A driverless pallet truck steers its drive wheel by turning the whole drive unit. If the control fails, a dog on that unit must run against something solid. Design the stop; one serves each direction.

- Datum: the steering axis, and the top face of the fixed 20 mm steel plate that carries the stop.
- The dog is 6 mm thick and its underside passes 28 mm above the plate.
- Its end is at radius 135. Its flanks are flat, parallel to its centreline and 20 mm from it.
- The dog must land flat when its centreline has turned 98°.
- The steering drive can push with 430 N m at its peak.
- The unit turns at up to 90°/s. With the servo's rotor, which is geared 192:1, it then holds about 3.3 J.
- Dry indoor use; contact is rare.
- 600 a year.

The dog touches well out from the axis, at a radius of about 123, so 430 N m becomes 3.5 kN. That force acts 31 mm above the plate and tries to bend the block over.

A plain block cut by laser from 15 mm S235 is enough, welded on by its foot. It is 24 mm wide, from radius 113 to 137, so it covers the dog's flank to its very end. Under a steady push the bending stress at the foot is 3,490 x 31/(24 x 15²/6) = 120 MPa, about half of yield. A landing at full speed is harder, and can bend the block. Once it yields right through, it resists with 235 x (24 x 15²/4)/31 = 10.2 kN, so the 3.3 J are spent within 3.3/(10.2 - 3.5) = 0.5 mm. The unit is stopped, but the block may then lean by about 1° and no longer meet the dog flat. It must be looked at after every such hit. If it is bent, it must be replaced together with its plate, which is milled flat for the slewing ring after welding: a new weld could pull it out of flat. To hold the 10.2 kN, the weld must run all round the foot with a throat of 5 mm. The contact is 20.5 by 6 mm and bears 28 MPa under the steady push, and 83 MPa in a landing at full speed.

The plate's rolled face lies parallel to the dog's flank, so they meet flat and not on an edge. The block is 47 mm high and reaches 13 mm above the dog. Its two upper corners are rounded by 5, which leaves the face flat over the dog's full thickness. Nothing needs machining.

The part in build123d (millimetres):

```python
"""Stop block.

x is the distance from the steering axis, along the centreline of the dog as it lands.
y is the height above the floor: the top face of the plate that carries the block is at y = 362.
z = 0 is the middle of the block's thickness.
"""

from build123d import *

SEAT_Z = 344
FACING = 2
PLATE_T = 20
PLATE_Z = SEAT_Z - FACING
PLATE_TOP = PLATE_Z + PLATE_T
NECK_Z = 378
MOTOR_FLANGE = 12
DOG_Z = NECK_Z + MOTOR_FLANGE
BLOCK_R = (113, 137)
BLOCK_T = 15
BLOCK_TOP = DOG_Z + 19


def outline(*points, mode=Mode.ADD):
    """A sketch through (u, v), or (u, v, radius) for a rounded corner."""
    face = Face(Wire.make_polygon([p[:2] for p in points]))
    for u, v, radius in [p for p in points if len(p) > 2]:
        face = face.fillet_2d(radius, [face.vertices().sort_by_distance((u, v, 0))[0]])
    add(face if face.normal_at().Z > 0 else -face, mode=mode)


with BuildPart() as part:
    with BuildSketch():
        outline((BLOCK_R[0], PLATE_TOP), (BLOCK_R[1], PLATE_TOP), (BLOCK_R[1], BLOCK_TOP, 5), (BLOCK_R[0], BLOCK_TOP, 5))
    extrude(amount=BLOCK_T / 2, both=True)

result = part.part
```
